An idler gear in a small robot's drive spins at about 1,050 rpm on a fixed pin that stands out from a 2 mm thick aluminium upright with a 4 mm reamed hole. Measured outwards from the upright's outer face, the brass idler has a 4 mm bore, occupies 2.2 to 12.5 and takes tooth loads of up to 15 N at 9 and 4 N at 3.7; a code disc's rim runs 6.8 mm above the pin's axis at 10.5. Behind the upright a motor's can lies only 4.7 mm above that axis, so no spanner fits round a nut there once it is in place, and 150 pins are needed a year for greased indoor running.

Brass turning on a fixed pin wants a hard, smooth partner, so the stud is 420 stainless, turned soft, hardened and then ground. The pin is 3.97, which gives the bore 0.03 of play for grease.

A ground spigot, 3.98 across and 1.7 long, centres the stud in the upright without reaching through it. Behind it an M3 thread takes a flange nut, and a 2.3 mm relief lets the thread run out.

With the motor in the way of a spanner inside, the stud is tightened from outside. Its flange is therefore a hexagon, 8 across flats and 2 thick, and a socket passes over the pin to reach it. The flange also seats the stud square.

Bending at the flange is (15 × 7 + 4 × 1.7)/6.1 = 18 MPa, which is very little. A groove for a 3.2 clip starts at 12.7. With 0.2 at each end of the idler, it can float but not bind.

CAD program (build123d, mm):

```python
"""Idler stud. The hexagon flange bears on the upright at z = 0; a socket over the pin turns the stud into its M3 nut."""

from build123d import *

BOND_GAP = 0.02  # the spigot's play in the upright's hole; the nut holds the stud
EDGE = 0.3  # lead-in on turned pieces
IDLER_X = 72.2
IDLER_L = 10.3
PIN_D, PIN_PLAY, PIN_END, END_PLAY = 4, 0.03, 14.8, 0.2  # idler stud
STUD_HEX, STUD_FLANGE_W, STUD_SPIGOT, STUD_SPIGOT_L, STUD_TAIL = 8, 2, 4, 1.7, 6.5
RELIEF_D, RELIEF_W = 2.3, 1  # at the stud's M3 thread
CLIP_GROOVE_D, CLIP_GROOVE_W = 3.2, 0.65  # DIN 6799 3.2
FRAME_W = 140
OUTSIDE = FRAME_W / 2
CLIP_AT = IDLER_X + IDLER_L + END_PLAY - OUTSIDE


def turned(outline):
    """A solid of revolution about z from (radius, z) corners."""
    with BuildPart() as solid:
        with BuildSketch(Plane.XZ):
            with BuildLine():
                Polyline(*outline, close=True)
            make_face()
        revolve(axis=Axis.Z)
    return solid.part


pin, groove, relief = (PIN_D - PIN_PLAY) / 2, CLIP_AT + CLIP_GROOVE_W, -STUD_SPIGOT_L - RELIEF_W
spigot = (STUD_SPIGOT - BOND_GAP) / 2
with BuildPart() as stud:
    add(turned([(0, -STUD_TAIL), (1.5 - EDGE, -STUD_TAIL), (1.5, EDGE - STUD_TAIL), (1.5, relief), (RELIEF_D / 2, relief),
                (RELIEF_D / 2, -STUD_SPIGOT_L), (spigot, -STUD_SPIGOT_L), (spigot, 0), (pin, 0), (pin, CLIP_AT),
                (CLIP_GROOVE_D / 2, CLIP_AT), (CLIP_GROOVE_D / 2, groove), (pin, groove), (pin, PIN_END - EDGE),
                (pin - EDGE, PIN_END), (0, PIN_END)]))
    with BuildSketch():
        RegularPolygon(STUD_HEX / 2, 6, major_radius=False)
    extrude(amount=STUD_FLANGE_W)

result = stud.part
```
